Design the last gear of a carriage drive: a worm wheel that runs free on its axle until a clutch dog joins the two.

The worm is hardened steel, right-handed, single-start, module 1, 16 mm pitch diameter; its axis is 28.1 mm from the wheel's. The reduction is 40 to 1. The axle is 11.98 mm across.

From the wheel's middle plane, retaining clips 20 mm across stand at 4.1 mm on the clutch side and 14.1 mm on the other. The dog has 40 face teeth on a ring from 31 to 37 mm diameter, with gaps 1.5 mm wide and 3 mm deep. Its tips stand 4.7 mm from the middle plane when engaged and 10.2 mm when drawn back.

Torque is 2.3 N m at up to 3 rpm, in gear grease. 3,000 a year.

The wheel slides against a steel worm and turns on a steel axle, so I make it in phosphor bronze, which serves as gear and bearing in one piece. The bore is 12.03 mm, and a 20 mm hub lengthens it to 18 mm, between the clips with 0.1 mm at each end.

Forty teeth of module 1 give a 42 mm blank, 8 mm wide. The teeth are hobbed straight across at the worm's 3.6° lead angle. The tooth load is 2,340 / 20 = 117 N, too much for a point contact, so the flanks are lapped hollow with a worm. That lets it bear over 3.6 mm.

On the clutch side a ring from 31 to 37 mm stands out to 7.5 mm from the middle plane. Its 40 milled teeth overlap the dog's by a nominal 2.8 mm, and clear them by at least 2.7 mm when drawn back. The ring's hollow leaves room for the clip. Flared gaps bring the tips to a point, so they cannot rest flat on the dog's.

CAD program (CadQuery, mm):

```python
"""Axle worm wheel."""

from math import acos, atan2, cos, degrees, hypot, pi, radians, sin, tan
import cadquery as cq

MODULE, PRESSURE_ANGLE = 1, 20
TOOTH_PITCH = pi * MODULE


def polar(radius, angle):
    return (radius * cos(radians(angle)), radius * sin(radians(angle)))


AXLE_D = 12
WORM_PITCH_D = 16
WHEEL_TEETH = 40
WHEEL_FACE = 8
THROAT = 3.6
LEAD_ANGLE = degrees(atan2(MODULE, WORM_PITCH_D))
FACE_TEETH = 40
FACE_RING = (31, 37)
FACE_GAP = 1.5
FACE_DEPTH = 3
FACE_ROOF = 0.8
FACE_RECESS = 3.5
WHEEL_TIPS = -WHEEL_FACE / 2 - FACE_RECESS


def gear_section(plane, teeth, backlash):
    """Involute teeth, the first on +x."""
    pitch, angle = teeth * MODULE / 2, radians(PRESSURE_ANGLE)
    base, tip, root = pitch * cos(angle), pitch + MODULE, pitch - 1.25 * MODULE
    middle = (root + tip) / 2

    def involute(a):
        return tan(a) - a

    def half(r):
        return degrees(
            (TOOTH_PITCH / 2 - backlash) / (2 * pitch)
            + involute(angle)
            - involute(acos(min(base / r, 1)))
        )

    section = plane.moveTo(*polar(root, -half(root)))
    for k in range(teeth):
        a = 360 * k / teeth
        section = (
            section
            .threePointArc(polar(middle, a - half(middle)), polar(tip, a - half(tip)))
            .threePointArc(polar(tip, a), polar(tip, a + half(tip)))
            .threePointArc(polar(middle, a + half(middle)), polar(root, a + half(root)))
            .threePointArc(
                polar(root, a + 180 / teeth),
                polar(root, a + 360 / teeth - half(root)),
            )
        )
    return section.close().val()


def wheel_section(z):
    hollow = max(hypot(WORM_PITCH_D, THROAT) - hypot(WORM_PITCH_D, 2 * z), 0) * tan(radians(PRESSURE_ANGLE))
    twist = degrees(2 * z * tan(radians(LEAD_ANGLE)) / (WHEEL_TEETH * MODULE))
    plane = cq.Workplane("XY", origin=(0, 0, z)).transformed(rotate=(0, 0, twist))
    return gear_section(plane, WHEEL_TEETH, hollow)


def wheel_rim():
    lower, throat, upper = [
        cq.Workplane(obj=cq.Solid.makeLoft([wheel_section(width / 2) for width in band]))
        for band in ((-WHEEL_FACE, -THROAT), (-THROAT, 0, THROAT), (THROAT, WHEEL_FACE))
    ]
    bore = cq.Workplane("XY").circle(9).extrude(WHEEL_FACE, both=True)
    return lower.union(throat).union(upper).cut(bore)


def sleeve(bore_d, edge=0.3):
    """The hub, with a lead-in at each open mouth of its bore."""
    bore, low, high = bore_d / 2, -WHEEL_FACE / 2, 14
    return (
        cq.Workplane("XZ")
        .polyline([
            (10, low), (10, 13.5), (9.5, high),
            (bore + edge, high), (bore, high - edge),
            (bore, low + edge), (bore + edge, low),
        ])
        .close()
        .revolve(360, (0, 0, 0), (0, 1, 0))
    )


def face_ring(tips):
    inner, outer = FACE_RING
    ring = (
        cq.Workplane("XY", origin=(0, 0, tips))
        .circle(outer / 2)
        .circle(inner / 2)
        .extrude(FACE_RECESS)
    )
    half, flare = FACE_GAP / 2, FACE_GAP / 2 + FACE_ROOF
    side = [(flare, tips), (half, tips + FACE_ROOF), (half, tips + FACE_DEPTH)]
    gap = (
        cq.Workplane("YZ", origin=(inner / 2 - 0.5, 0, 0))
        .polyline([*side, *((-u, z) for u, z in reversed(side))])
        .close()
        .extrude((outer - inner) / 2 + 1)
    )
    for k in range(FACE_TEETH):
        ring = ring.cut(gap.rotate((0, 0, 0), (0, 0, 1), 360 * k / FACE_TEETH))
    return ring


result = wheel_rim().union(sleeve(AXLE_D + 0.03)).union(face_ring(WHEEL_TIPS))
```
